- A heavy cabinet door has a roller that rides up on the sill as it shuts. This axle carries the roller on its bracket.
- Datum: the bracket's face on the roller's side. The bracket is 3 mm thick, with a 5 mm hole that is countersunk to 7 mm at 90° on the far face.
- The roller is 10 mm wide with an 8 mm bore. It must turn freely and not come off.
- Load: door and cooler weigh 62 kg, 0.3 m from the hinge pins, and the roller runs 0.434 m from them. If it carries the whole moment, it bears 62 x 9.81 x 0.3 / 0.434 = 420 N, square to the axle.
- The roller turns only over the last few centimetres of closing, by hand, in dust and oil mist.
- The axle is never taken out again.
- 300 are needed yearly.

The axle has to hold a free-turning roller on a 3 mm plate for good, under 420 N. I turn it from C10C, a soft steel whose tail can be spread cold. At 300 a year, a heading tool is not worth its cost.

- **Journal:** 7.9 mm in the 8 mm bore, and 10.4 mm long for the 10 mm roller, so it runs with 0.4 mm of end play.
- **Head:** 12 mm across, which overlaps the bore by 2 mm all round.
- **Tail:** 4.96 mm, riveted into the countersink and flush with the far face. The journal's shoulder then bears on the plate. The program draws the tail already spread; I turn it straight and 3.5 mm long, which fills the hole and its countersink (67.8 mm³ / 19.3 mm²).
- **Stress:** the load acts up to 5.4 mm from the plate. If the tail alone took the bending, it would see 420 x 5.4 / 12 mm³ = 189 N/mm²; the clamped shoulder takes part of that.

It is zinc plated before riveting.

CAD program (CadQuery, mm):

```python
"""Roller axle."""

import cadquery as cq

LOCK_T = 3
STAKE_D, STAKE_SINK = 5, 7  # pins are riveted flush into a countersink
ROLLER_BORE = 8


def riveted_end(hand):
    """Profile of a pin's tail from its shoulder at z = 0, through a plate, as it is spread into the countersink."""
    r = STAKE_D / 2 - 0.02
    return [(r, 0), (r, hand * (LOCK_T - STAKE_SINK / 2 + r)), (STAKE_SINK / 2, hand * LOCK_T), (0, hand * LOCK_T)]


journal = ROLLER_BORE / 2 - 0.05
result = (
    cq.Workplane("XZ")
    .polyline([*reversed(riveted_end(-1)), (journal, 0), (journal, 10.4), (6, 10.4), (6, 12), (5.6, 12.4), (0, 12.4)])
    .close()
    .revolve(360, (0, 0), (0, 1))
)
```
